The tilting camera head of a firefighting robot has a 62 mm opening in one flat side, through which a fitter reaches the screws of its tilt joint. This part closes that opening. Measured from the opening's centre, the side reaches 44 mm forward, 46 mm back and 61 mm up and down; its front corners have a radius of 5 mm and its rear ones 20 mm. Four M3 threads run through its 8 mm wall, 34 mm to the front and rear and 42 mm above and below the centre. The head swings in the open, meets hose jets and knocks, and must keep water out. Twenty are made a year.

A flat side needs only a flat cover, so this is laser-cut from 7.94 mm 6061-T6 plate, drilled and countersunk, then tumbled and anodised. No bend or pocket is needed.

The outline follows the head but stays at least 2 mm inside it all round, which makes 86 x 118 mm. A small error in either piece then can't leave an edge overhanging. The rear corners have an 18 mm radius to keep that step even; the front ones keep the head's 5 mm, and there it widens to 2.8 mm.

Four countersunk M3 screws lie flush, so nothing catches as the head swings. With 16 mm screws, about 8 mm of thread is engaged. The threads open into the head, so the screws go in with medium-strength thread locker all round, which also stops water that gets past their heads. The plate overlaps the opening by at least 11 mm at front and rear, a wide flat land for a sealant that doesn't set, so the cap can come off again.

The model, in build123d:

```python
"""Head cap."""

from build123d import *

UP = (0, 0, 1)
LEFT = (1, 0, 0)
RIGHT = (-1, 0, 0)
BACK = (0, 1, 0)
T8 = 7.94
CLEAR = {3: 3.4, 4: 4.5, 5: 5.5, 6: 6.6, 8: 9, 10: 11, 12: 13.5, 16: 17.5}
SUNK_HEAD = 2.24  # ISO 10642 head, in diameters
HEAD_H = 122
HEAD_Y = (-44, 46)


def frame(origin, z=UP, x=None):
    """A place whose z axis points along z."""
    return Location(Plane(origin, x or (BACK if abs(z[0]) > 0.9 else LEFT), z))


def on_side(points, x, way):
    return [frame((x, y, z), way) for y, z in points]


def half_section(*corners):
    """Half a turned piece, from corners (radius, z) or (radius, z, chamfer)."""
    points = []
    for k, (r, z, *size) in enumerate(corners):
        here = Vector(r, z)
        beside = [Vector(*corners[(k + step) % len(corners)][:2]) for step in (-1, 1)]
        points += [here + (other - here).normalized() * size[0] for other in beside] if size else [here]
    with BuildSketch(Plane.XZ) as sketch:
        Polygon(*[(p.X, p.Y) for p in points], align=None)
    return sketch.sketch


def outline(plane, *corners):
    """A flat shape, from corners (u, v) or (u, v, radius), counterclockwise."""
    with BuildSketch(plane) as sketch:
        Polygon(*[c[:2] for c in corners], align=None)
        for u, v, *radius in corners:
            if radius:
                fillet(sketch.vertices().sort_by_distance((u, v, 0))[0], radius[0])
    return sketch.sketch


def cut_holes(places, *profile):
    """Cuts a hole of this half section, which runs down from z = 0, at each place."""
    with BuildPart() as tool:
        revolve(half_section((0, 0), *profile), Axis.Z)
    with Locations(*places):
        add(tool.part, mode=Mode.SUBTRACT)


def countersunk(places, size, depth):
    head, r = SUNK_HEAD * size / 2, CLEAR[size] / 2
    cut_holes(places, (head, 0), (r, r - head), (r, -depth), (0, -depth))


CAP_SCREWS = [(y, z) for y in (-34, 34) for z in (-42, 42)]


def head_outline(x, less=0):
    front, back, h = HEAD_Y[0] + less, HEAD_Y[1] - less, HEAD_H / 2 - less
    return outline(Plane.YZ.offset(x), (front, -h, 5), (back, -h, 20 - less), (back, h, 20 - less), (front, h, 5))


with BuildPart() as cap:
    extrude(head_outline(0, 2), -T8)
    countersunk(on_side(CAP_SCREWS, -T8, RIGHT), 3, T8)

result = cap.part
```
